A floor-cleaning robot needs a touch-sensitive front edge for creeping up to things; 1,500 are made a year. Measured from the front face of a flat upright plate, it rides on two sliding sleeves, 9.5 mm across, 80 mm either side of centre and 46 mm above the floor, whose ends stand 22 mm ahead; springs of 11.4 mm outside diameter round them push it forward with about 5 N in all, and it moves back 5 mm. Tapping screws of 4.8 mm come through the sleeves and reach 12 mm past their ends. Light beams lie 13 mm ahead of the plate, 48 mm either side of centre at the same height, in slots 6.4 mm wide, and a touch anywhere, corners included, must break one. The skirt behind it has 15 mm holes at all four places, a nose of 1,100 mm radius 35 mm ahead of the plate, 115 mm corners and a width of 488 mm; doors begin 130 mm behind the plate. Floors are wet.

A touch at a corner has to reach a beam near the middle, so the band must be stiff. I mould it in glass-filled nylon, 4.5 mm thick at the crown and 3 mm at the edges, 40 mm high at its ends and curved round both corners. It stops 105 mm behind the plate, which leaves 25 mm to the doors, more than its travel. A touch at a corner swings that end about 1.2 mm inward before a beam breaks. With an upper edge 2 mm higher, the end would stand only 0.2 mm off the skirt, so it would rub there and might stick. I trim the whole upper edge by those 2 mm, which opens the gap to 1.9 mm. The band's curve stays where it is: if it came down too, the gap would still be 0.2 mm.

Two bosses end flush with the sleeves. They are 11.4 mm across, so the springs bear on their full rim, and they are cored 3.8 mm for tapping screws. Two slim fingers, 4 mm at the tip, end 14.5 mm ahead of the plate: 1.5 mm of travel breaks a beam, and 1.2 mm of air remains on each side in the slot.

Bosses, fingers and the band's upper and lower edges all taper along the direction of travel, so the mould opens straight forward without slides. Across the nose the lower edge steps up; that face has no taper, but it is only as deep as the wall, 5 mm at most, and still releases.

The model, in FreeCAD:

```python
"""Bumper. A touch sensor for creeping close to things, stiff enough for a touch at a corner to reach the light barrier; a harder knock stops its sleeves on the plate, or at a corner lays it on the skirt. The origin lies on the floor, the nose points to -y, and the plate's front face is at y = -335."""

import FreeCAD as App
import Part
from FreeCAD import Vector
from math import acos, atan2, cos, radians, sin, tan

HALF_WIDTH = 243
NOSE_Y = -373
TAIL_Y = 253
MID_Y = (NOSE_Y + TAIL_Y) / 2
END_R, SIDE_R, CORNER_R = 1100, 4000, 115
WALL = 3
FAR = 800
BOSS_PILOT = 3.8
BOSS_DRAFT = 0.55
BUMPER_Z, BUMPER_PROUD, BUMPER_END_Y, BUMPER_END_R = (25, 67), 8, -230, 9
BUMPER_STEP_X, BUMPER_STEP_Z = 186, 29
BUMPER_WALL = 4.5
BUMPER_TRIM = 2  # off the upper edge, so that its ends clear the skirt when a corner is touched
NOSE_PLATE_Y = -335
BUMPER_BOSSES, BUMPER_FINGERS = ([(s * x, 46) for s in (1, -1)] for x in (80, 48))
HEAVY = 3.04
SLEEVE_L = 25
BUMPER_SPRING_D = 11.4
BUMPER_BOSS_Y, BUMPER_FINGER_Y = NOSE_PLATE_Y + HEAVY - SLEEVE_L, -349.5  # the fingers stand 1.5 short of the light beams
POST_END_Y = -376.5  # within the bumper's wall


def slope(angle):
    return tan(radians(angle))


def rounds(spots, d, y, length, draft):
    """Cones from y toward the nose, at spots (x, z); they widen on that way by draft."""
    return [Part.makeCone(d / 2, d / 2 + length * slope(draft), length, Vector(x, y, z), Vector(0, -1, 0)) for x, z in spots]


def prism(points, direction):
    return Part.Face(Part.makePolygon(points + points[:1])).extrude(direction)


def corner_centre():
    """Centre of the rear left corner, from the middle of the body: its arc touches the tail's and the side's."""
    end, side = Vector(0, TAIL_Y - MID_Y - END_R, 0), Vector(HALF_WIDTH - SIDE_R, 0, 0)
    a, b, apart = END_R - CORNER_R, SIDE_R - CORNER_R, (end - side).Length
    angle = atan2(end.y, end.x - side.x) + acos((b * b + apart * apart - a * a) / (2 * b * apart))
    return end, side, side + Vector(cos(angle), sin(angle), 0) * b


END_CENTRE, SIDE_CENTRE, CORNER = corner_centre()


def plan(inset, z):
    """The body's outline at a height, drawn in by inset."""
    r = CORNER_R - inset
    a, b = (CORNER + (CORNER - centre).normalize() * r for centre in (END_CENTRE, SIDE_CENTRE))
    middle = CORNER + Vector(1, 1, 0).normalize() * r
    half = [Vector(HALF_WIDTH - inset, 0, 0), b, middle, a, Vector(0, TAIL_Y - MID_Y - inset, 0)]
    half += [Vector(-p.x, p.y, 0) for p in (a, middle, b)]
    points = [Vector(0, MID_Y, z) + p for p in half + [p * -1 for p in half]]
    # every second point is the middle of an arc
    return Part.Wire([Part.Arc(points[i - 1], points[i], points[i + 1]).toShape() for i in range(0, len(points), 2)])


def bumper_body(inset, crown):
    """The bumper's crowned band, filled in; crown lists heights and how far the band stands back there."""
    return Part.makeLoft([plan(inset - BUMPER_PROUD + back, z) for z, back in crown], True, True)


def bumper_outline():
    """The band's edges from the side; the upper one is trimmed, and the band's curve stays."""
    low, high = BUMPER_Z[0], BUMPER_Z[1] - BUMPER_TRIM
    corners = [(-400, low + 1.8), (BUMPER_END_Y, low + 0.1), (BUMPER_END_Y, high - 0.1), (-400, high - 1.8)]
    side = prism([Vector(-FAR, y, z) for y, z in corners], Vector(2 * FAR, 0, 0))
    ends = [e for e in side.Edges if abs(e.CenterOfMass.x) < 1 and abs(e.CenterOfMass.y - BUMPER_END_Y) < 0.1]
    return side.makeFillet(BUMPER_END_R, ends)


def bumper_step():
    """The room below the band's middle."""
    corners = [(BUMPER_STEP_X + 2, BUMPER_Z[0]), (BUMPER_STEP_X, BUMPER_STEP_Z)]
    corners += [(-x, z) for x, z in corners[::-1]]
    step = prism([Vector(x, -FAR, z) for x, z in corners], Vector(0, 2 * FAR, 0))
    upper = [e for e in step.Edges if abs(e.CenterOfMass.y) < 1 and abs(e.CenterOfMass.z - BUMPER_STEP_Z) < 0.1]
    return step.makeFillet(1, upper)


low, high = BUMPER_Z
flat = BUMPER_WALL - WALL  # taken off the crown on the inside
outer = bumper_body(0, [(low, 3), (low + 2, 1), (low + 6, 0), (high - 8, 0), (high - 3.5, 1.3), (high, 4.5)])
inner = bumper_body(WALL, [(low, 3), (low + 2, flat), (high - 3.5, flat), (high, 4.5)])

posts = rounds(BUMPER_BOSSES, BUMPER_SPRING_D, BUMPER_BOSS_Y, BUMPER_BOSS_Y - POST_END_Y, BOSS_DRAFT)
posts += rounds(BUMPER_FINGERS, 4, BUMPER_FINGER_Y, BUMPER_FINGER_Y - POST_END_Y, BOSS_DRAFT)

part = outer.common(bumper_outline()).cut(inner).cut(bumper_step())
part = part.multiFuse(posts)
for pilot in rounds(BUMPER_BOSSES, BOSS_PILOT, BUMPER_BOSS_Y, 17.5, -BOSS_DRAFT):
    part = part.cut(pilot)

result = part
Part.show(result)
```
